A drone's landing frame comes in two halves of 6061 tube, butt-welded under the hub. The weld softens the tube just where a landing bends it. This part lies inside the tube at the weld and backs it up.

- Tube: 22 mm outside, 17 mm bore, straight here.
- It slides into one half, and the other half is then pushed over it; the weld's root fuses to it.
- Clamps grip the tube from 56 mm each side of the weld outward, and the part should end before them.
- Bending at the weld in a firm landing with a full tank: 72 N m.
- 400 a year.

72 N m on the tube alone makes 72,000 / 673 mm³ = 107 MPa. That is near the yield of weld-softened 6061, so something must take over if the seam starts to give.

A solid bar is the simplest help. It is 6061 like the tube, so it welds to it, and it stays bare for the same reason. At 16.7 mm it slips into the 17 mm bore with 0.15 mm all round. The bar doesn't share the first load: the tube has to bend by that play before the bar's ends bear. From there on it does. The whole 72 N m on the bar alone would make 72,000 / 457 = 158 MPa, too much where the weld has softened it too. So it backs the seam up, but can't replace it.

It is 100 mm long, so it reaches 50 mm into each half, well past the heated zone, and stops 6 mm short of the clamps. Chamfers of 1 mm help the second half over it. It is turned from bar, one end at a time.

The part in build123d (millimetres):

```python
"""Frame splice."""

from build123d import *

LEG_D = 22
SKID_WALL = 2.5
SPLICE_D, SPLICE_L = LEG_D - 2 * SKID_WALL - 0.3, 100  # a bar inside each butt weld


def outline(points, plane=Plane.XZ):
    """A closed sketch through the points."""
    with BuildSketch(plane) as sketch:
        with BuildLine():
            Polyline(*points, close=True)
        make_face()
    return sketch.sketch


SPLICE_END = [(SPLICE_D / 2 - 1, SPLICE_L / 2), (SPLICE_D / 2, SPLICE_L / 2 - 1)]

with BuildPart() as splice:
    revolve(outline([(0, 0), (0, SPLICE_L / 2), *SPLICE_END, (SPLICE_D / 2, 0)]), Axis.Z)
    mirror(about=Plane.XY)

result = splice.part
```
